- Holds a plywood deck out behind a steel beam. Glass slides over the deck, and a clamp presses on it above the beam.
- Datum: the beam's front face and its top. The beam is 100 mm deep.
- The deck's underside must lie 80 mm above the beam's top. The deck reaches back to 470 mm.
- M6 deck screws come down at 217.5 and 407.5 mm.
- Arms stand up to 880 mm apart.
- Loads: glass and deck together weigh 69 kg/m². The clamp adds up to 1.9 kN straight down, between 20 and 80 mm.
- Deck height matters: the glass must run level onto the next table.
- Quantity: 120 a year.

The 80 mm between beam and deck is the arm's height, so I look for a tube that fills it exactly: 80 x 40 x 3, set on edge. No packing is needed, and the section is deepest where it has to be stiff.

It is sawn to 440 mm and welded on the beam from 10 to 450 mm, so 350 mm stands free. One arm carries about 0.37 x 0.88 m of deck and glass, some 220 N, which bends it by 41 N m at the beam. With a section modulus of 13 cm³ that is 3 MPa. The clamp's 1.9 kN goes straight down two 3 mm walls into the beam.

A 3 mm wall is too thin to tap well, so the top has two countersunk 9 mm holes for M6 rivet nuts. Their heads lie flush and the board sits flat.

CAD program (CadQuery, mm):

```python
"""Deck arm.

x runs along the beam, y to the back and z up. The origin lies at the first deck screw and at the tube's mid-height:
217.5 behind the beam's front face and 40 above the beam's top.
"""

import cadquery as cq


def hollow(w, h, wall):
    return {"w": w, "h": h, "wall": wall, "r": 2 * wall}


def flat(w, h):
    return {"w": w, "h": h}


RIVET_NUT = {5: (7, 9.4, 11.5), 6: (9, 11.4, 13), 8: (11, 13.4, 15.5)}
GAP_EDGE = 55  # to the deck's front edge, from the line where the glass is cut, 90 in front of the beam
RAIL_FACE = 80
RAIL_STRIP = flat(30, 8)
RAIL_BED = flat(20, 2)
BRIDGE_FACE = RAIL_FACE + RAIL_STRIP["h"] + RAIL_BED["h"]
DECK_ARM_TUBE = hollow(80, 40, 3)
DECK_ARM_PITCH = 880
REAR_PANEL = {"size": (1895, 505),
              "screws": [(x, y) for x in (-DECK_ARM_PITCH, 0, DECK_ARM_PITCH) for y in (0, 190)]}
REAR_Y = GAP_EDGE + REAR_PANEL["size"][1] / 2
DECK_ARM_SPAN = (BRIDGE_FACE + 10, 540)


def stock(section, start, end):
    """Extrudes a stock section along y."""
    w, h, wall, r = section["w"], section["h"], section["wall"], section["r"]
    plane = cq.Workplane("ZX", origin=(0, start, 0))
    outside = plane.rect(w, h).extrude(end - start).edges("|Y").fillet(r)
    inside = plane.rect(w - 2 * wall, h - 2 * wall).extrude(end - start).edges("|Y").fillet(r - wall)
    return outside.cut(inside)


def rivet_holes(body, thread, wall, z, points):
    """Seats for countersunk rivet nuts, where a wall is too thin to tap."""
    hole, head, length = RIVET_NUT[thread]
    return (
        body.copyWorkplane(cq.Workplane("XY", origin=(0, 0, z)))
        .pushPoints(points)
        .cskHole(hole, head, 90, depth=wall)
    )


arm = stock(DECK_ARM_TUBE, *[y - REAR_Y for y in DECK_ARM_SPAN])
arm = rivet_holes(arm, 6, DECK_ARM_TUBE["wall"], DECK_ARM_TUBE["w"] / 2, [(0, y) for x, y in REAR_PANEL["screws"][:2]])

result = arm
```
